On each side of a cargo drone's frame, two 12 mm access holes in the outer face of an 80 mm high beam must be kept shut against rain and dirt. Design the cover; 600 a year are needed. Take x along the beam from the cover's middle. The holes lie near x = 28 on one side of the craft and x = -28 on the other, with their centres within 16 mm of the beam's centre line, and the same cover should fit both. Posts stand at x ±116. The beam has two 3.3 mm holes at x ±80 on its centre line, for 4.2 x 13 mm tapping screws with 8 mm heads. Its wall is 3 mm thick. Inside it a 6 mm signal cable to a rear arm's motor controllers runs loose, its axis drawn 6 mm above the centre line and 9 mm in from the outer face. On the craft's left the emergency stop's 4 mm cable runs loose beside it, its axis drawn 11 mm above the centre line and 17 mm in; if both its loops break, all eight motor controllers shut down. The cover carries no load beyond knocks in handling, and sees sun, rain and -20 to 55 °C.

Nothing here needs strength, but sun and knocks matter, so I mould it in ASA with a 2.5 mm wall. It is a shallow tray, 226 mm long, 80 mm wide and 13 mm high. That covers the beam's full height and leaves 3 mm to each post. The outline is symmetric end for end, so one mould serves both sides and either position of the access holes.

All the sides slope inward and the edges are rounded by 5 mm. The tray therefore leaves the mould easily and has no sharp corner to catch a sleeve or rope. The lower corners are bevelled.

At each screw a hollow boss reaches down to the beam, so tightening presses plastic on metal instead of bending the tray. The screw's head lies at the bottom of a 9 mm well, on a 2.5 mm floor, about 8 mm below the surface.

The 4.2 x 13 mm tapping screws would be a hazard here. On that floor 10.5 mm of each passes into the beam: 3 mm in its wall and 7.5 mm of pointed thread beyond. The thread passes the signal cable with 6 - 3 - 2.1 = 0.9 mm to spare, and the cable hangs free, so it can sag onto the thread and chafe through; both rotors of that arm may then stop. On the left the emergency stop's cable can stray onto the thread too, and if both its loops break, all eight rotors stop. A higher floor is no cure, because a tapping screw's point, nearly 4 mm long, must pass the wall before the full thread holds. I therefore fit the cover with M4 x 6 mm button heads with a dry nylon patch, and ask the beam's designer to tap the two 3.3 mm holes M4. These screws end 6 - 2.5 - 3 = 0.5 mm past the wall, so no thread is left for a cable to lie on, and the 3 mm wall still gives them four turns, enough for a cover that carries no load. The 4.5 mm holes in the cover's floors suit them. The cover waits for the tapped holes: it must not go on with the tapping screws.

CAD program (CadQuery, mm):

```python
"""Side cover. Lies on a side beam between the posts: x along the beam, z outward."""

import math
import cadquery as cq

DRAFT = 1
WALL = 2.5
SIDE_COVER_SCREW = 80                           # M4 x 6 button heads: longer screws would reach the cables in the beam
SIDE_COVER_H = 13
SIDE_COVER_FACETS = [((0, 0, SIDE_COVER_H), (50, 0, SIDE_COVER_H), (50, 20, SIDE_COVER_H)), ((0, 40, 0), (50, 40, 0), (50, 30, SIDE_COVER_H)),
                     ((0, -40, 0), (50, -40, 0), (50, -20, SIDE_COVER_H)), ((113, 0, 0), (113, 30, 0), (103, 0, SIDE_COVER_H)),
                     ((113, -12, 0), (90, -40, 0), (101, -6, SIDE_COVER_H))]
CLEAR = {3: 3.4, 4: 4.5, 5: 5.5, 6: 6.6, 8: 9, 10: 10.5}
SCREWS = [(SIDE_COVER_SCREW, 0), (-SIDE_COVER_SCREW, 0)]


def boss(z, d, length):
    """A moulded peg or well at each screw, d across at its lower end."""
    cone = cq.Solid.makeCone(d / 2, d / 2 + length * math.tan(math.radians(DRAFT)), length)
    return (
        cq.Workplane("XY", origin=(0, 0, z))
        .pushPoints(SCREWS)
        .eachpoint(lambda loc: cone.moved(loc), True)
    )


def faceted(facets, wall=0.0):
    """A solid symmetric in x, standing on z = 0 and bounded by planes through three points each; wall moves them inward."""
    solid = cq.Workplane("XY").box(300, 120, 20, centered=(True, True, False))
    for facet in facets:
        a, b, c = (cq.Vector(*p) for p in facet)
        normal = (b - a).cross(c - a).normalized()
        if normal.dot(a) < 0:
            normal = normal * -1
        for s in (1, -1) if abs(normal.x) > 1e-6 else (1,):
            n = cq.Vector(s * normal.x, normal.y, normal.z)
            origin = cq.Vector(s * a.x, a.y, a.z) - n * wall
            outside = cq.Workplane(cq.Plane(origin=origin, normal=n)).rect(700, 700).extrude(200)
            solid = solid.cut(outside)
    return solid


def side_cover_body(wall):
    """The cover with its edges rounded; with a wall, the room inside it."""
    return faceted(SIDE_COVER_FACETS, wall).edges("not <Z").fillet(5 - wall)


part = side_cover_body(0).cut(side_cover_body(WALL))

# screw bosses, rounded where they stand on the wall
part = part.union(boss(0, 13, SIDE_COVER_H - 1))
part = (
    part.edges(cq.selectors.BoxSelector((-90, -10, SIDE_COVER_H - WALL - 0.1), (90, 10, SIDE_COVER_H - WALL + 0.1)))
    .fillet(WALL / 2)
)

# wells for the screw heads, and clearance holes
part = part.cut(boss(WALL, 9, SIDE_COVER_H + 1 - WALL))
holes = cq.Workplane("XY", origin=(0, 0, -1)).pushPoints(SCREWS).circle(CLEAR[4] / 2).extrude(WALL + 1)
part = part.cut(holes)

result = part
```
